- One of a pair that carry the machine deck of a pressure washer's skid.
- It spans between two end rails of 30 mm square tube, whose inner faces are 920 mm apart, and must be level with their tops.
- A 3 mm steel deck is welded on top. On it stand an engine of 40 kg near mid-span, a generator of 16 kg about 170 mm from one end, and a pump of 11 kg about 115 mm from the other. The pair stands 145 mm apart and doesn't share them equally: the bearer nearer the middle of their feet carries up to 33 kg of the engine, all of the generator and 8 kg of the pump.
- The machines' M8 bolts are tightened from below, beside it; the nearest row is 30 mm from its centre line.
- Bumps of 3 g, engine vibration, constant wet.
- 600 a year.

On the worse-loaded bearer, 33 kg of the engine at 3 g is 971 N at mid-span, which gives 223,000 Nmm over 920 mm. The generator and pump add about 54,000. I use 30 x 30 x 2 mm box tube in S235, with a section modulus of about 1,860 mm³, so the stress is about 150 MPa before the deck helps, against a yield point of 235 MPa. That leaves a margin for vibration.

The same height as the end rails puts the top flush for the deck, and the square-cut ends butt against the rails for a plain fillet weld. At 15 mm from centre to side, the tube leaves 15 mm to the nearest bolts' centres, enough for a slim socket.

The tube is sawn to 920 mm. Welding closes it at both ends, so a 4 mm hole underneath vents it during welding and baking. It is powder-coated with the skid.

The part in CadQuery (millimetres):

```python
"""Deck bearer."""

import cadquery as cq

SKID = 30
LIGHT_WALL = 2
VENT = 4
SKID_HALF = 490


def box_tube(w, h, wall, length):
    """Box tube along +x, with a vent underneath."""
    outer = cq.Workplane("YZ").rect(w, h).extrude(length).edges("|X").fillet(wall + 1)
    bore = (
        cq.Workplane("YZ")
        .rect(w - 2 * wall, h - 2 * wall)
        .extrude(length)
        .edges("|X")
        .fillet(1)
    )
    vent = (
        cq.Workplane("XY", origin=(length / 4, 0, -h / 2))
        .circle(VENT / 2)
        .extrude(wall + 1)
    )
    return outer.cut(bore).cut(vent)


SKID_TUBE = SKID, SKID, LIGHT_WALL

result = box_tube(*SKID_TUBE, 2 * (SKID_HALF - SKID))
```
